The electronics of a small walking robot stand in an open cage, and this piece closes it on top; two a year. From its centre, two upright side frames end in M4 threads at x = ±175, y = ±58.5, and must be tied together. The tallest electronics end 7 mm below their tops. Cameras follow the robot by six reflective balls with M4 threads, which have to show which way it faces (toward -y). People take hold of the piece at either side, and one hand may lift the whole robot with 190 N. Guards may later be pinned to the front and rear edges by 2.5 mm pins at x = ±68 and ±78. Warm air must be able to rise through it.

A flat plate does all this, so it is cut from 5 mm 6061 sheet, 362 x 260 mm with the corners taken off. The holes are drilled in a jig, and the side rails are taped, because hands hold them.

The side rails are the handholds. Each is 28 mm wide with a 14 mm window, so 14 x 5 mm of metal is left. Lifted by one hand halfway between two frame screws, 117 mm apart, it bends with 190 × 117 / 4 = 5.6 N m, about 95 MPa. 6061 bears that.

Elsewhere wide windows leave narrow bars, which tie the two frames together and let the air out. Four balls stand in a rectangle round the middle and two more at the front edge only, so the cameras can tell front from rear. The pin holes go 6 mm into the edges.

The part in build123d (millimetres):

```python
"""Top ring."""

import math
from build123d import *

EDGE_BREAK, EDGE_ROUND = 0.3, 0.5  # on cut edges that a hand meets
CLEAR = {2: 2.4, 2.5: 2.9, 3: 3.4, 4: 4.5, 5: 5.5}  # ISO 273 medium
SHEET = 5
DECK_X, DECK_Y, DECK_CORNER = 181, 130, (121, 87)
EDGE_HOLES, EDGE_HOLE, EDGE_NOTCH, NOTCH_X = (-78, -68, 68, 78), (2.5, 6), (2.5, 2), (62, 81.5)
FRAME_X = 171
FRAME_T = 8
FRAME_Y = 64
FRAME_POST = 11
MARKERS = [(-104, -121), (104, -121), *[(x, y) for x in (-50, 50) for y in (-35, 35)]]
DOWN = (Align.CENTER, Align.CENTER, Align.MAX)


def polar(r, angle):
    return r * math.cos(math.radians(angle)), r * math.sin(math.radians(angle))


def top(z):
    return Plane.XY.offset(z)


def radial(angle, r):
    """Looks outward from the z axis; its coordinates are across and z."""
    return Plane((*polar(r, angle), 0), (*polar(1, angle + 90), 0), (*polar(1, angle), 0))


def both_ways(cells, across=True, along=True):
    """The cells with their mirror images about the two axes."""
    found = {}
    for cell in cells:
        for a in (1, -1)[:1 + across]:
            for b in (1, -1)[:1 + along]:
                image = [(a * u, b * v) for u, v in cell]
                found[frozenset(image)] = image
    return list(found.values())


def outline(plane, corners):
    """A polygon on a plane; a third number rounds that corner."""
    with BuildSketch(plane) as shape:
        with BuildLine():
            Polyline(*[corner[:2] for corner in corners], close=True)
        make_face()
        for u, v, *radius in corners:
            if radius:
                fillet(shape.vertices().sort_by_distance((u, v, 0))[0], radius[0])
    return shape.sketch.faces()[0]


def inset(cell, by):
    """A convex cell with each side moved inward."""
    turn = math.copysign(1, sum(a[0] * b[1] - a[1] * b[0] for a, b in zip(cell, cell[1:] + cell[:1])))
    normals = [(turn * (a[1] - b[1]) / math.dist(a, b), turn * (b[0] - a[0]) / math.dist(a, b)) for a, b in zip(cell, cell[1:] + cell[:1])]
    return [tuple(p[i] + by * (m[i] + n[i]) / (1 + m[0] * n[0] + m[1] * n[1]) for i in (0, 1)) for p, m, n in zip(cell, normals[-1:] + normals, normals)]


def lattice(plane, cells, bar, radius):
    """The windows between bars that run along the sides of the cells."""
    return [outline(plane, [(*corner, radius) for corner in inset(cell, bar / 2)]) for cell in cells]


def box_cell(u0, u1, v0, v1):
    return [(u0, v0), (u1, v0), (u1, v1), (u0, v1)]


def cut(faces, plane, depth):
    """Sinks faces into the piece, against the way that their plane looks."""
    extrude(faces, depth, dir=-plane.z_dir, mode=Mode.SUBTRACT)


def holes(plane, points, d, depth, lead=0):
    with Locations(plane), Locations(*points):
        Cylinder(d / 2, depth, align=DOWN, mode=Mode.SUBTRACT)
        if lead:
            Cone(d / 2, d / 2 + lead, lead, align=DOWN, mode=Mode.SUBTRACT)


FRAME_SCREWS = [(s * (FRAME_X + FRAME_T / 2), w * (FRAME_Y - FRAME_POST / 2)) for s in (1, -1) for w in (1, -1)]
CORNER_CELL = [(120, 88), (168, 88), (120, 124)]
RING_CELLS = [[(-106, 117), (106, 117), (28, 40), (-28, 40)], [(33, 45), (105, 117), (112, 110), (40, 38)], [(51, 49), (116, 114), (116, 81), (66, 37)], [(57, -29), (57, 29), (124, 88), (155, 88), (155, -88), (124, -88)],
              box_cell(158, 176, -50, 50), [(57, -36), (57, 36), (7, 0)], [(-44, 38), (44, 38), (0, 6)], CORNER_CELL]


def octagon():
    """The outline, with a notch each side of the pairs of edge holes."""
    wide, deep = EDGE_NOTCH
    notches = [corner for x in NOTCH_X for corner in ((x, DECK_Y, EDGE_ROUND), (x, DECK_Y - deep), (x + wide, DECK_Y - deep), (x + wide, DECK_Y, EDGE_ROUND))]
    quarter = [*notches, (DECK_CORNER[0], DECK_Y, 5), (DECK_X, DECK_CORNER[1], 5)]
    half = quarter + [(x, -y, *r) for x, y, *r in reversed(quarter)]
    return outline(Plane.XY, half + [(-x, y, *r) for x, y, *r in reversed(half)])


def edge_holes():
    for plane in (radial(90, DECK_Y), radial(270, DECK_Y)):
        holes(plane, [(x, SHEET / 2) for x in EDGE_HOLES], *EDGE_HOLE, EDGE_BREAK)  # for add-on guards


with BuildPart() as ring:
    extrude(octagon(), SHEET, dir=(0, 0, 1))
    cut(lattice(top(SHEET), both_ways(RING_CELLS), 4, 1.5), Plane.XY, SHEET)
    with BuildSketch():
        with GridLocations(1, 2 * DECK_Y - 15, 1, 2):
            SlotOverall(108, 6)
    extrude(amount=SHEET, mode=Mode.SUBTRACT)
    holes(top(SHEET), [(0, 0)], 8, SHEET)
    holes(top(SHEET), FRAME_SCREWS + MARKERS, CLEAR[4], SHEET)
    edge_holes()

result = ring.part
```
